- Trips fixed slotted light sensors as a slide's table passes them.
- Datum: slide centreline, table mid-length, machine base.
- Table: 46 mm wide, from height 72 to 88; M3 threads in its underside at x 17.5, y ±5. Its load may overhang, so nothing may rise above 88.
- Under the table, a leg leaves a pocket from x 13.5 to 21.5, 21 mm long and 4 mm deep.
- Box beside and below the table: top at height 68, side at x 33.
- Sensors: slot 5 mm wide centred at x 53, open upward; beam at height 80, top at 85.
- The sensors need at least 15 mm of blade along the travel.
- Speed up to 500 mm/s; cleanroom, wiped with alcohol.
- 300 a year.

A flat strip with three bends reaches from under the table to the sensors, so the flag is laser cut from 1.5 mm stainless 304. It needs no coating and withstands wiping.

The foot lies against the table's underside, inside the pocket, and passes 2.5 mm above the box. Beyond the box's side the strip turns up, runs outward just below the table's top, then turns down as the blade. The level part's top is at 87.25 mm, which leaves 0.75 mm both to the load and to the sensors. Flush with the table's top, at 88 mm, it would give an overhanging load no clearance: a level part bent 1° high would stand 0.35 mm proud at the end of its 20 mm, and the load would bear on it. At 87.25 mm the same error still leaves 0.4 mm.

The level part's underside is at 85.75 mm, 0.75 mm above the sensors. The blade occupies x 52.5 to 54 in a slot from 50.5 to 55.5, leaving at least 1.5 mm a side. It ends at height 77, 3 mm past the beam.

A width of 20 mm gives the blade its length along the travel and fits the 21 mm pocket. All bends have a 1.5 mm inner radius, equal to the sheet.

The model, in CadQuery:

```python
"""Sensor flag. z = 0 is the table's underside, 72 above the machine base."""

import cadquery as cq

CLEAR = {3: 3.4, 4: 4.5, 5: 5.5, 6: 6.4}
SIDES = (-1, 1)
SLOT_X = 17.5
LEG_W = 8
TABLE_T = 16
FLAG_W, FLAG_T, FLAG_R, FLAG_RISE_X, FLAG_TIP_X, FLAG_DROP = 20, 1.5, 1.5, 34, 54, 11
FLAG_GAP = 0.75  # the level part lies this far below the table's top, and as far above the sensors
FLAG_SCREW_Y = 5

foot = SLOT_X - LEG_W / 2
top = TABLE_T - FLAG_GAP
tip = TABLE_T - FLAG_DROP

# (x, z) corners of the bends, from the foot under the table to the tip
inside = [(FLAG_RISE_X, 0), (FLAG_RISE_X + FLAG_T, top - FLAG_T), (FLAG_TIP_X - FLAG_T, top - FLAG_T)]
outside = [(FLAG_RISE_X + FLAG_T, -FLAG_T), (FLAG_RISE_X, top), (FLAG_TIP_X, top)]

flag = (
    cq.Workplane("XZ")
    .polyline([
        (foot, -FLAG_T),
        outside[0],
        inside[1],
        inside[2],
        (FLAG_TIP_X - FLAG_T, tip),
        (FLAG_TIP_X, tip),
        outside[2],
        outside[1],
        inside[0],
        (foot, 0),
    ])
    .close()
    .extrude(FLAG_W / 2, both=True)
)

for corners, radius in [(inside, FLAG_R), (outside, FLAG_R + FLAG_T)]:
    for x, z in corners:
        flag = flag.edges(cq.selectors.NearestToPointSelector((x, 0, z))).fillet(radius)

flag = (
    flag.copyWorkplane(cq.Workplane("XY"))
    .pushPoints([(SLOT_X, way * FLAG_SCREW_Y) for way in SIDES])
    .hole(CLEAR[3], FLAG_T)
)

result = flag
```
